The front half of a small humanoid's torso skin. The datum is the middle of the shoulders' axis.
- Frame: a flat plate 25 mm ahead, with M2.5 threads 63 either side and 24 above.
- Back half: meets this one in the plane of the shoulders' axis. Light must not show through the seam; the back half brings a 1 mm tongue, 2 mm long, on the inside.
- Shoulders: hubs of 67 mm diameter turn on the axis. From 88 outward their covers flare, to 82 across at 94, and turn with them.
- Hips: covers sweep a 44 mm radius about an axis 160 below, from 46 outward.
- Thighs: turn about the hips' axis, from 43 outward. The upper ends of their covers sweep a 45.5 mm radius, and a thigh raised level in front stands 42 above that axis.
- Pelvis: 92 wide, reaches 28 ahead, and up to 122 below the datum.
- Neck: turns within a 22 mm radius.
- Belly panel: removable, fills an arch 108 wide at the foot, with its top 24 below the axis. A hook at its top needs an edge to catch behind.
- Falls on hard floors. Always in view.
- 200 a year; a mould is allowed.

A large, curved, visible skin that takes falls suits PC-ABS, which is tough and comes out of the mould finished. The wall is 2.2 mm thick.

The mould sets the form of the seam. The shell would be widest exactly at the shoulder plane and stick there, so its section is drawn to be widest 5 mm further back. That gives draft right up to the edge. Along the seam the inside is cut away, leaving an outer leaf of 0.95 mm over the back half's tongue.

Two hollow posts reach in to the frame plate, and their screws go down inside them, so the heads lie deep. The posts taper by 0.7 degrees.

Round the belly opening a 1.6 mm lip lies behind the panel's edge and gives its hook a hold. The shoulder openings are 74 mm, 3.5 mm clear of the hubs. Round them the skin is dished, to 82.5 mm from the middle, so that the covers' flare turns outside it; at the opening's edge, where they come nearest, 1 mm is left. At the neck the skin rolls inward to a rim; that is an undercut, and two slides form it.

The part in CadQuery (millimetres):

```python
"""Chest shell. Heights are from the floor: the brief's datum is at (0, 0, 490). The front looks to -y."""

import math
import cadquery as cq

HIP_Z = 330
SHOULDER_Z = 490
LEG_SIDE, ARM_SIDE = 50, 44
PLATE = 3
PELVIS_W = 92
SHELL_SCREWS = [(-63, 514), (63, 514)]
WALL = 2
TORSO = [(360, -46, 46, -72, 44, 3.6, 0, 0), (368, -60, 60, -83.5, 54, 3.5, 0, 1.5), (380, -75, 75, -90, 62, 2.9, 0, 3), (397, -86.5, 86.5, -96, 69, 2.65, 0, 3.5), (416, -91, 91, -101.5, 73, 2.5, 0, 4),
         (432, -90.5, 90.5, -104.5, 75, 2.45, 0, 6), (450, -93.5, 93.5, -107, 76, 2.42, 0, 7), (468, -95, 95, -108, 76, 2.4, 0, 5), (490, -94.5, 94.5, -106, 74, 2.35, 2, 3), (510, -91, 91, -102, 71, 2.3, 5, 1.5),
         (526, -85, 85, -97, 66, 2.3, 10, 0.5), (539, -76, 76, -91, 60, 2.25, 17, 0), (550, -62.5, 62.5, -81, 53, 2.25, 23, 0), (555, -47, 47, -66, 44, 2.15, 24.5, 0),
         (554.5, -39.5, 39.5, -52, 39.5, 2.1, 19, 0), (550.5, -35, 35, -42, 35.5, 2.1, 11, 0), (543.5, -32.5, 32.5, -34, 33, 2.1, 4.5, 0), (533, -31.5, 31.5, -29.5, 32, 2.1, 0, 0)]  # the last rows roll down into the neck opening
TORSO_WALL, LAP, NAPE = 2.2, 2, 0.2  # the back dips by this share of the front
SEAM_DRAFT, DRAFT = 5, 0.7  # each half is widest a little beyond the seam, which gives it draft there
NECK_RIM = (540, 9)  # the rolled rim ends on a plane at this height, which rises so many degrees to the rear
HOLLOW_AT, HOLLOW_SPAN = 29, 26  # the hollow under each shoulder: its middle, forward of the seam, and how far it runs each way, in degrees
DISH_X, DISH_R = 82.5, 100  # the dish round each shoulder
ARCH = [(54, 355), (52.5, 375), (45, 427), (39, 448), (28, 462), (0, 466.5)]  # the belly panel's edge, from the side to the middle
BELLY_GROOVE = (-2, 1.2)  # its two sides, inward from the arch
SHOULDER_HOLE = 74
ARM_LEAD_NOTCH = 7
HIP_SWING = 45
THIGH_NOTCH, NOTCH_FALL = (50, 377), 3  # at the seam the lower edge is cut back beyond this x and up to this z, for the raised thigh; it falls away so many degrees, where the mould's halves shut


def both(v):
    return (-v, v)


def block(x, y, z):
    """A box between two values along each axis."""
    (x0, x1), (y0, y1), (z0, z1) = sorted(x), sorted(y), sorted(z)
    return cq.Solid.makeBox(x1 - x0, y1 - y0, z1 - z0, cq.Vector(x0, y0, z0))


def rod(d, start, end):
    start, end = cq.Vector(start), cq.Vector(end)
    way = end - start
    return cq.Solid.makeCylinder(d / 2, way.Length, start, way)


def drafted(d, start, end):
    """A rod that widens from d at its start, so that it leaves a mould."""
    start, end = cq.Vector(start), cq.Vector(end)
    way = end - start
    return cq.Solid.makeCone(d / 2, d / 2 + way.Length * math.tan(math.radians(DRAFT)), way.Length, start, way)


def even(rows, count):
    """Rows at even steps, on curves that pass through the given ones and never overshoot them."""
    steps = [math.hypot(b[0] - a[0], max(abs(v - u) for u, v in zip(a[1:5], b[1:5]))) for a, b in zip(rows, rows[1:])]
    rates = [[(v - u) / h for u, v in zip(a, b)] for a, b, h in zip(rows, rows[1:], steps)]
    slopes = [rates[0], *([2 * p * q / (p + q) if p * q > 0 else 0 for p, q in zip(a, b)] for a, b in zip(rates, rates[1:])), rates[-1]]
    starts, out = [0], []
    for h in steps:
        starts.append(starts[-1] + h)
    for i in range(count):
        s = i * starts[-1] / (count - 1)
        k = max(j for j in range(len(steps)) if starts[j] <= s)
        t, h = (s - starts[k]) / steps[k], steps[k]
        out.append([(1 + 2 * t) * (1 - t) ** 2 * a + t * (1 - t) ** 2 * h * p + t * t * (3 - 2 * t) * b + t * t * (t - 1) * h * q for a, b, p, q in zip(rows[k], rows[k + 1], slopes[k], slopes[k + 1])])
    return out


def girth(row, mid, count=32):
    """Points round one row: a superellipse that is widest at depth mid."""
    h, a0, a1, b0, b1, n, dip, hollow = row
    points = []
    for k in range(count):
        t = (k + 4) * math.tau / count
        c, s = math.cos(t), math.sin(t)
        r = (abs(c) ** n + abs(s) ** n) ** (-1 / n)
        off = min(abs(math.degrees(math.asin(-s)) - HOLLOW_AT) / HOLLOW_SPAN, 1)
        across = (a1 - a0) / 2 * r * c - math.copysign(hollow * math.cos(off * math.pi / 2) ** 2, c)
        points.append(cq.Vector((a0 + a1) / 2 + across, mid + (b1 - mid if s > 0 else mid - b0) * r * s, h - dip * (1 if s < 0 else NAPE) * s * s * (1.4 - 0.4 * s * s)))
    return points


def skin(rows, wall, ends, mid, count):
    """A smooth solid through rows. With wall, the room inside it, whose two flat ends are moved along the axis by ends."""
    net = [girth(row, mid) for row in even(rows, count)]
    if wall:
        def outward(i, j):
            along = net[i][(j + 1) % len(net[i])] - net[i][j - 1]
            return along.cross(net[min(i + 1, count - 1)][j] - net[max(i - 1, 0)][j]).normalized()

        net = [[p - outward(i, j) * wall for j, p in enumerate(ring)] for i, ring in enumerate(net)]
        for k, move in zip((0, -1), ends):
            net[k] = [cq.Vector(p.x, p.y, rows[k][0] + move) for p in net[k]]
    return cq.Solid.makeLoft([cq.Wire.assembleEdges([cq.Edge.makeSpline(ring, periodic=True, parameters=list(range(len(ring) + 1)))]) for ring in net])


FAR = 800
ALL = both(FAR)


def arch(inset):
    """The belly panel's outline, drafted through the front of the torso."""
    outlines = []
    for y, less in ((-LEG_SIDE / 2 - PLATE - 1, 1), (-120, -0.2)):
        by = inset + less
        side = [(x - by * (z < 455) - 0.5 * by * (0 < x and z >= 455), y, z - by * (z >= 455)) for x, z in ARCH]
        edge = cq.Edge.makeSpline([cq.Vector(p) for p in (*side, *[(-x, y, z) for x, _, z in side[-2::-1]])])
        outlines.append(cq.Wire.assembleEdges([edge, cq.Edge.makeLine(edge.endPoint(), edge.startPoint())]))
    return cq.Solid.makeLoft(outlines, True)


FRONT = -1
PLATE_Y = ARM_SIDE / 2 + PLATE  # outer faces of the torso plates


def torso_skin(half, depth=0.0):
    """What lies so deep under the skin of one half, with the dishes round the shoulders. It is open at the neck, and its floor has draft."""
    def lean(s, y):
        return (s * (DISH_X + DISH_R - y * math.tan(math.radians(DRAFT))), half * y, SHOULDER_Z)

    floor = block(ALL, (half, half * FAR), (-20, 0)).rotate((0, 0, 0), (1, 0, 0), half * DRAFT).translate((0, 0, TORSO[0][0] + depth))
    dishes = [rod(2 * (DISH_R + depth), lean(s, -20), lean(s, 120)) for s in both(1)]
    return skin(TORSO, depth, (depth, depth / 2), mid=-half * SEAM_DRAFT, count=30).cut(floor, *dishes).clean()


def neck_throat():
    """What lies under the end of the rolled rim."""
    under = block(ALL, ALL, (-FAR, 0)).rotate((0, 0, 0), (1, 0, 0), NECK_RIM[1]).translate((0, 0, NECK_RIM[0]))
    return rod(2 * TORSO[-1][2] + 14, (0, 1, TORSO[-1][0] - 1), (0, 1, FAR)).intersect(under)


def torso_openings(half):
    """For the shoulders, the arms' leads behind them, the hips and the pelvis."""
    notches = [
        block((0, s * FAR), ALL, (-FAR, 0))
        .rotate((0, 0, 0), (0, 0, 1), -half * s * NOTCH_FALL)
        .rotate((0, 0, 0), (1, 0, 0), -half * NOTCH_FALL)
        .translate((s * THIGH_NOTCH[0], 0, THIGH_NOTCH[1]))
        for s in both(1)
    ]
    return [*(rod(d, (-FAR, y, SHOULDER_Z), (FAR, y, SHOULDER_Z)) for d, y in ((SHOULDER_HOLE, 0), (ARM_LEAD_NOTCH, SHOULDER_HOLE / 2 - 1))),
            *(rod(2 * HIP_SWING, (s * PELVIS_W / 2, 0, HIP_Z), (s * FAR, 0, HIP_Z)) for s in both(1)),
            block(both(THIGH_NOTCH[0] + 4), both(LEG_SIDE / 2 + PLATE + 1.5), (0, 372)),
            *notches]


def torso_wall(half):
    wall = torso_skin(half).cut(torso_skin(half, TORSO_WALL)).clean()
    return wall.cut(*torso_openings(half)).clean().cut(neck_throat()).clean()


def shell_posts(shell, half, spots, inside):
    """Hollow posts that reach in to a torso plate; the screws go down them."""
    for x, z in spots:
        shell = shell.union(drafted(8.4, (x, half * PLATE_Y, z), (x, half * 120, z)).intersect(inside))
    for x, z in spots:
        shell = shell.cut(drafted(5, (x, half * (PLATE_Y + 3), z), (x, half * 120, z)))
        shell = shell.cut(rod(2.9, (x, 0, z), (x, half * (PLATE_Y + 4), z)))
    return shell


inside = torso_skin(FRONT, 1)

# a lip, by which the belly panel holds it down
lip = (
    cq.Workplane(obj=inside)
    .intersect(arch(BELLY_GROOVE[0] - TORSO_WALL))
    .cut(torso_skin(FRONT, 2 * WALL))
    .cut(arch(3))
)
lip = lip.newObject([lip.val().cut(*torso_openings(FRONT)).clean()])

shell = (
    cq.Workplane(obj=torso_wall(FRONT))
    .intersect(block(ALL, (-FAR, -0.1), ALL))
    .union(lip)
    .cut(arch(BELLY_GROOVE[0]).cut(torso_skin(FRONT, TORSO_WALL + 0.2)))
    .cut(torso_skin(FRONT, 0.95).intersect(block(ALL, (-LAP - 0.2, 0), ALL)))
)

result = shell_posts(shell, FRONT, SHELL_SCREWS, inside)
```
